- Pivot on the bearing side of a robot's leg joint; it also turns the joint's angle sensor.
- Datum: the floor of a round seat in the moving link, 22 mm across and 3 mm deep. Distances run outward along the axis.
- Through the link, a servo horn offers four M2.5 threads on a 15 mm circle. Screw heads must stay below the bearing.
- A shim, nominally 0.5 mm and chosen at assembly, lies against the bearing's inner ring.
- Ball bearing: 8 mm bore, from 2.7 to 6.7 mm. It must slide off by hand.
- Potentiometer rotor: from 7.3 to 10.9 mm, with a D-shaped bore of 4.04 mm, its flat 1.52 mm from the axis and midway between two of the horn's threads.
- Radial load at the bearing: 70 N standing, 320 N in a knock.
- Quantity: twelve a year.

Three diameters on one axis make this a turned part, cut from 6061-T6 bar in one chucking. The screw holes and the flat are milled while it still stands on the bar.

- **Flange:** 21.96 mm, which centres it in the seat, and 2.2 mm thick, which leaves exactly the nominal shim below the bearing. Countersinks 1.35 mm deep sink the four heads flush.
- **Stub:** 7.99 mm, so the bearing slides, and 4.5 mm long for shim and bearing. In a knock, 320 N acts 2.5 mm from the flange: 800 N mm over 50 mm³ gives 16 MPa, so aluminium is enough.
- **Tip:** 4 mm across and 4 mm long, with a flat 1.5 mm from the axis to drive the rotor. It ends at 10.7 mm, inside the rotor.

Stub and tip end in 0.3 mm chamfers, so bearing and rotor go on without catching.

The part in CadQuery (millimetres):

```python
"""Hub. Flange in the seat of the moving link's tongue, stub in the bearing, flatted tip in the potentiometer"""

import cadquery as cq

M25_CLEAR, M25_SINK = 2.9, 5.6  # clearance hole, ISO 10642 head
LEAD_IN = 0.3
BAR_T = 10
TONGUE_T = 9
SEAT_D, SEAT_DEPTH = 22, 3  # seats of horn and hub
HUB_PCD, HUB_SCREWS = 15, 4
BEARING_W = 4
BEARING_RIM_T = 0.8
BEARING_BORE = 8
SHIM_T = 0.5
HUB_D = SEAT_D - 0.04
HUB_T = BAR_T / 2 - BEARING_RIM_T - SHIM_T - (TONGUE_T / 2 - SEAT_DEPTH)
STUB_D, STUB_L = BEARING_BORE - 0.01, SHIM_T + BEARING_W  # the bearing slides on, and comes off by hand
TIP_D, TIP_L = 4, 4  # drives the potentiometer
TIP_FLAT, FLAT_L = 1.5, 3.8  # axis to the flat, and its length

flat = cq.Workplane("XY", origin=(0, TIP_FLAT, HUB_T + STUB_L + TIP_L - FLAT_L)).box(
    TIP_D, TIP_D, TIP_L, centered=(True, False, False)
)

hub = (
    cq.Workplane("XY")
    .circle(HUB_D / 2)
    .extrude(HUB_T)
    .faces("<Z")
    .edges()
    .chamfer(LEAD_IN)
    .faces(">Z")
    .workplane()
    .circle(STUB_D / 2)
    .extrude(STUB_L)
    .faces(">Z")
    .edges()
    .chamfer(LEAD_IN)
    .faces(">Z")
    .workplane()
    .circle(TIP_D / 2)
    .extrude(TIP_L)
    .faces(">Z")
    .edges()
    .chamfer(LEAD_IN)
    .cut(flat)
    .copyWorkplane(cq.Workplane("XY", origin=(0, 0, HUB_T)))
    .polarArray(HUB_PCD / 2, 45, 360, HUB_SCREWS)
    .cskHole(M25_CLEAR, M25_SINK, 90)
)

result = hub
```
